The upper run of a robot's rubber track needs support between sprocket and idler. Design the roller that turns on a fixed pin there.

- The belt's inner face runs 38 mm above the pin's axis.
- Down the belt's middle stand drive lugs, 62 mm wide and 18 mm high, which must pass freely and may wander 3 mm to each side.
- Two ball bearings, 20 x 42 x 12, sit on the pin with their inner faces 46 mm either side of the middle. Their outer rings turn with the roller. A fixed spacer, 26 mm across, fills the pin's length between their inner rings.
- A fixed cap, 54 mm across, begins 61 mm from the middle on the outboard side.
- Greatest load: 0.9 kN, when the robot reverses at peak torque.
- Wet grit is always present, and light weight is welcome.

The lugs decide the shape: two rims with a deep waist between them. The rims are 76 mm across and 25 wide. The gap of 70 mm leaves 4 mm on each side of the lugs, and the 35 mm waist clears their tips by 2.5 mm.

Each rim stands over its own bearing, so the belt's load goes almost straight down and the waist carries little. Its wall can be 3.5 mm round a 28 mm bore, which clears the fixed spacer by 1 mm all round.

The load is small, so aluminium 6061-T6 will do at a third of steel's weight. The roller is turned from billet and hard-anodised against grit, with the bearing seats masked.

The seats are 42 mm less 0.02 for a press fit, and end on shoulders 46 mm from the middle. The rims run on to 60 mm, which recesses the bearings by 2 mm and leaves a 1 mm gap to the fixed cap.

CAD program (CadQuery, mm):

```python
"""Roller."""

import cadquery as cq

ROLLER_D = 76
WHEEL_OUT = 35
SEAT_GRIP = 0.02  # a bearing's outer ring in an N7 seat; radial bearings that are tight on both rings have C3 clearance
ROLLER_BEARING_OUT = 46
ROLLER_WAIST_D = 35

roller_r = ROLLER_D / 2
waist_r = ROLLER_WAIST_D / 2
seat_r = (42 - SEAT_GRIP) / 2
bore_r = 28 / 2

body = (
    cq.Workplane("XZ")
    .polyline([
        (roller_r, -60),
        (roller_r, -WHEEL_OUT),
        (waist_r, -WHEEL_OUT),
        (waist_r, WHEEL_OUT),
        (roller_r, WHEEL_OUT),
        (roller_r, 60),
        (seat_r, 60),
        (seat_r, ROLLER_BEARING_OUT),
        (bore_r, ROLLER_BEARING_OUT),
        (bore_r, -ROLLER_BEARING_OUT),
        (seat_r, -ROLLER_BEARING_OUT),
        (seat_r, -60),
    ])
    .close()
    .revolve(360, (0, 0, 0), (0, 1, 0))
)

# square outer corners are chamfered
result = (
    body.edges("%CIRCLE")
    .filter(lambda e: e.radius() > roller_r - 0.1 or e.radius() < bore_r + 0.1 or abs(e.Center().z) > 59.9)
    .chamfer(0.5)
)
```
